A therapy glove covers the index finger between its root and a separate fingertip pocket. This part is that cover. Distances run from the knuckle along the straight finger.

- The finger's web ends at 17 mm; nothing may start nearer.
- The middle joint lies at 43 mm, is up to 67 mm round, and bends 90°. A swollen joint may reach 80 mm.
- The fingertip pocket is 22.5 mm across outside. Its mouth is at 59 mm, and its seam needs 6 mm of overlap.
- A strap end 11 mm wide is sewn to the back between 17 and 27 mm.
- An air-driven actuator is sewn along the back. A cord on each side, under up to 13 N, takes the lengthwise pull.
- Worn on bare skin for whole sessions.
- 6,000 a year.

The cover has to pass a swollen joint and then still sit close, so I use seamless knitted tube. It has no seam to rub the joint and gives by about a fifth round. The bore is 22 mm, or 69 mm round: just over the normal 67 mm joint, and about 83 mm when stretched.

The length follows from the two ends. It starts at 17 mm, clear of the web, and ends at 65 mm, 6 mm past the pocket's mouth: 48 mm. The knit stretches over the pocket's 22.5 mm outside, so the lap lies smooth.

The wall is 1 mm. It need not carry the actuator's push, because the side cords do. It only keeps them and the actuator in line with the finger.

Each sleeve is knitted to its 48 mm length, with a soft, elastic edge at both ends. Tube cut off a roll with a hot knife would have a hard melted rim, which rubs bare skin and can't stretch to let an 80 mm joint in. No shaping is needed, since the knit follows the bending joint.

CAD program (build123d, mm):

```python
"""Index sleeve, straight. Z runs along its axis toward the fingertip, from its root end, which lies 17 mm beyond the knuckle."""

import math
from build123d import *

DIGITS = {
    "thumb": ((55.5, 9, 45), 31.5, 27, (32, 28), (0, 0)),
    "index": ((25, 0, 72), 9.5, 0, (43, 25, 23), (0, 0, 0)),
    "middle": ((2, 0, 74), 3.5, 0, (47, 29, 24), (0, 0, 0)),
    "ring": ((-20, 0, 70), -3, 0, (44, 27, 24), (70, 85, 0)),
    "little": ((-41, 0, 64), -5, 0, (35, 20, 21), (70, 70, 0)),
}
ROOT_B = 9.5
SLEEVE_D, SLEEVE_CLOTH = {"index": 24, "middle": 24, "ring": 23, "little": 20.5}, 1
POCKET_D = {"thumb": 25.5, "index": 22.5, "middle": 22.5, "ring": 21.5, "little": 19}
STALL_D, STALL_TOP = {**POCKET_D, **SLEEVE_D}, 10  # a stall where the digit goes in, and the height of its back
MOUTH, SEAM_LAP = 17, 6  # a stall starts beyond the digit's web; the allowance of a seam
SPLITS = {"thumb": (28, 33), "index": (29, 33), "middle": (28, 33), "ring": (24, 33), "little": (21, 28)}  # the second figure is the length of a finger's tip pocket; the first isn't used here
TIP_ROOM = 1
KNUCKLE_CLOTH = 1
KNUCKLE_ZONE = 20  # the length of the strap that bends over the knuckle
WORN = {"thumb": 16, "index": -27, "middle": -21}  # the bend of these knuckles on the right hand; not used for this part


def bends(digit, hand=1):
    """How a digit's joints stand, on the left hand (1) or the right (-1)."""
    first, *others = DIGITS[digit][4]
    return WORN.get(digit, first) if hand < 0 else first, *others


def stall_axis(digit):
    return STALL_TOP - STALL_D[digit] / 2


def stall_end(digit):
    return sum(DIGITS[digit][3]) + TIP_ROOM


def pocket_mouth(digit):
    return MOUTH if digit == "thumb" else stall_end(digit) - SPLITS[digit][1]


def zones(digit, hand=1):
    """Each joint as it stands: where it is, the length that bends, the bend, and the height of the line that keeps its length.
    That line is the strap at the knuckle, and the stall's axis, bent to a radius of one diameter, at the outer joints."""
    (first, *outer), lengths = bends(digit, hand), DIGITS[digit][3]
    return [(0, KNUCKLE_ZONE, first, ROOT_B + KNUCKLE_CLOTH / 2),
            *((sum(lengths[:k]), math.radians(bend) * STALL_D[digit], bend, stall_axis(digit)) for k, bend in enumerate(outer, 1))]


def sleeve_course(digit):
    """A sleeve's straight before the middle joint, its bend there, and its straight beyond; together they are its knitted length."""
    middle, length, bend, _ = zones(digit)[1]
    return middle - length / 2 - MOUTH, bend, pocket_mouth(digit) + SEAM_LAP - middle - length / 2


digit = "index"

(first, bend, last), d = sleeve_course(digit), SLEEVE_D[digit]
with BuildPart() as part:
    with BuildSketch():
        Circle(d / 2)
        Circle(d / 2 - SLEEVE_CLOTH, mode=Mode.SUBTRACT)
    extrude(amount=first)
    wall, hinge = part.faces().sort_by(Axis.Z)[-1], Axis((0, d, first), (-1, 0, 0))
    if bend:
        revolve(wall, hinge, bend)
    extrude(wall.rotate(hinge, bend), last)

result = part.part
```
